This lid closes the hand of a spacecraft's robot arm and carries the tool changer, so the full 176 N m of the tool roll passes through it; two are needed a year. The housing under it is an eight-sided ring, 256 mm across flats and 232 mm inside, with M4 threads near its corners on a 254 mm circle and two 4 mm dowels on a 244 mm circle; the changer stands on top with a 140 mm flange, six M4 screws and two 4 mm dowels on a 128 mm circle, and its 36 mm motor hangs 8 mm below the lid. An electronics can hangs underneath by two M3 screws 92 mm apart, 67 mm off centre, and its 76 × 28 mm socket block, 88 mm off centre, must be reached from above; a blanket is laced to the rim on six sides.

Everything here lies in one plane, so the lid is a flat plate, cut by laser from 5052 and drilled in a jig.

It is 5 mm thick because the changer's M4 and the can's M3 screws thread straight into it; loose nuts inside a closed hand would be hard to fit. If the two changer dowels took all 176 N m, each would carry 176 / 0.128 = 1.4 kN, or 69 MPa on the edge of its hole. The dowel holes are reamed together with housing and changer, so the tool's axis stays true.

The eight sides are 260 mm across, 2 mm beyond the housing all round. Thirty notches in six of them take the blanket's ties.

A 60 mm hole in the middle lets the motor's tail and its leads through. The can's socket block comes up through an opening with 0.5 mm of play, just outside the changer's flange, so every plug on it can be pulled without lifting the lid.

The model, in CadQuery:

```python
"""Hand lid."""

import math
import cadquery as cq

DOWEL = 0.02  # a dowel's hole is reamed so much under where it is pressed in, and so much over where it slips in
M4_CLEAR = 4.5
HAND_FLATS = 256
HAND_BORE = 232
HAND_LID = 5
HAND_LID_PCD = 254
OCTAGON, TILE_ANGLES = tuple(22.5 + 45 * k for k in range(8)), (45, 90, 135, 225, 270, 315)
HAND_DOWEL, HAND_DOWEL_PCD = 4, (HAND_FLATS + HAND_BORE) // 2  # two locate the lid, and two the changer on it
CHANGER_PCD = 128
AMPLIFIER_SCREWS, AMPLIFIER_Y, AMPLIFIER, AMPLIFIER_BOSS = 92, 67, (82, 70, 24), (76, 28)  # its boss comes up through the lid
BOSS_Y = AMPLIFIER_Y + (AMPLIFIER[1] - AMPLIFIER_BOSS[1]) // 2


def circle_of(pcd, angles):
    return [(pcd / 2 * math.cos(math.radians(a)), pcd / 2 * math.sin(math.radians(a))) for a in angles]


def evenly(count, start=0):
    return [start + k * 360 / count for k in range(count)]


lid = (
    cq.Workplane("XY")
    .polygon(8, (HAND_FLATS + 4) / math.cos(math.pi / 8))
    .extrude(HAND_LID)
    .rotate((0, 0, 0), (0, 0, 1), OCTAGON[0])
)

# lacing notches for the blanket's ties
notches = (
    cq.Workplane("XY")
    .pushPoints([(HAND_FLATS / 2 + 2, y) for y in (-32, -16, 0, 16, 32)])
    .rect(12, 6)
    .extrude(HAND_LID)
)
for a in TILE_ANGLES:
    lid = lid.cut(notches.rotate((0, 0, 0), (0, 0, 1), a))

lid = lid.cut(cq.Workplane("XY").circle(30).extrude(HAND_LID))
for pcd, angles, d in ((HAND_LID_PCD, OCTAGON, M4_CLEAR), (CHANGER_PCD, evenly(6, 30), 4),
                       (HAND_DOWEL_PCD, (0, 180), HAND_DOWEL + DOWEL), (CHANGER_PCD, (0, 180), HAND_DOWEL - DOWEL)):
    lid = lid.cut(cq.Workplane("XY").pushPoints(circle_of(pcd, angles)).circle(d / 2).extrude(HAND_LID))

lid = lid.cut(
    cq.Workplane("XY", origin=(0, AMPLIFIER_Y, 0))
    .pushPoints(circle_of(AMPLIFIER_SCREWS, (0, 180)))
    .circle(3 / 2)
    .extrude(HAND_LID)
)
lid = lid.cut(
    cq.Workplane("XY", origin=(0, BOSS_Y, 0))
    .rect(*(size + 1 for size in AMPLIFIER_BOSS))
    .extrude(HAND_LID)
    .edges("|Z")
    .fillet(5.5)
)

result = lid
```
